- Needed: 800 a year, two in each robot arm. One design must serve both places.
- Job: a cable harness about 18 mm thick is tied to it just before and just after the arm's first joint, so that the twisting between them does not reach the plugs.
- Both seats are flat, with two M5 screws 24 mm apart. Datum: the midpoint between them.
- Place 1, inside the base: the harness runs straight away from the seat, its centre 29 mm to one side of the screw line. It is tied about 46 mm out.
- Place 2, on the turning deck: the harness runs parallel to the screw line, 29 mm to one side of it and 66 mm above the seat.
- Load: a pull of 100 N by a fitter, in any direction.
- Cables must not be chafed. Oil mist.

Two directions of harness on one bracket ask for a T: a stem to tie along, and a cross bar to tie across. It is laser-cut from 4 mm steel, folded once, deburred for the cables and zinc-plated against the mist.

The foot is 40 mm wide and has two 5.5 mm holes. The leg's face stands 20 mm from the screw line, so an 18 mm bundle lies against it with its centre at 29 mm.

The stem is 14 mm wide between 32 and 60 mm up, which gives a tie a waist to grip at 46 mm. The cross bar above it is 52 mm wide and 12 mm high, with its middle at 66 mm.

The stem's foot is the weakest section. 100 N at the bar acts 34 mm above it: 3400 N mm over 37 mm³ is 91 MPa, well below the steel's yield of 235.

The model, in CadQuery:

```python
"""Harness bracket. The harness is tied along its stem, or along its cross bar.

The seat is z = 0 and the leg's outer face is y = 0; the midpoint between the screws lies at y = 20.
"""

import math
import cadquery as cq

CLEAR = {3: 3.4, 4: 4.5, 5: 5.5, 6: 6.6, 8: 9, 10: 11, 12: 13.5, 16: 18}
BRACKET_T, BRACKET_H, BRACKET_SCREWS = 4, 72, [(12, 20), (-12, 20)]


def mirrored(half):
    """An outline from its half on the +x side. An outline is a list of corners (x, z, radius)."""
    return half + [(-x, z, r) for x, z, r in reversed(half)]


BRACKET_WIDTH, BRACKET_ROOT = 40, 2 * BRACKET_T
BRACKET_LEG = mirrored([(20, BRACKET_ROOT, 0), (20, 20, 3), (7, 32, 3), (7, BRACKET_H - 12, 2),
                        (26, BRACKET_H - 12, 3), (26, BRACKET_H, 3)])

# The foot and the bend, on an inside radius of BRACKET_T
outer_mid = BRACKET_ROOT - BRACKET_ROOT * math.sqrt(0.5)
inner_mid = BRACKET_ROOT - (BRACKET_ROOT - BRACKET_T) * math.sqrt(0.5)
foot = (
    cq.Workplane("YZ")
    .moveTo(29, 0)
    .lineTo(BRACKET_ROOT, 0)
    .threePointArc((outer_mid, outer_mid), (0, BRACKET_ROOT))
    .lineTo(BRACKET_T, BRACKET_ROOT)
    .threePointArc((inner_mid, inner_mid), (BRACKET_ROOT, BRACKET_T))
    .lineTo(29, BRACKET_T)
    .close()
    .extrude(BRACKET_WIDTH / 2, both=True)
    .edges("|Z and >Y")
    .fillet(4)
)

# The leg, with its stem and cross bar
leg = cq.Workplane("XZ").polyline([(x, z) for x, z, _ in BRACKET_LEG]).close().extrude(-BRACKET_T)
for x, z, r in BRACKET_LEG:
    if r:
        corner = cq.selectors.NearestToPointSelector((x, BRACKET_T / 2, z))
        leg = leg.edges("|Y").edges(corner).fillet(r)

# Holes that the laser cuts
result = (
    foot.union(leg)
    .copyWorkplane(cq.Workplane("XY", origin=(0, 0, BRACKET_T)))
    .pushPoints(BRACKET_SCREWS)
    .hole(CLEAR[5], BRACKET_T)
)
```
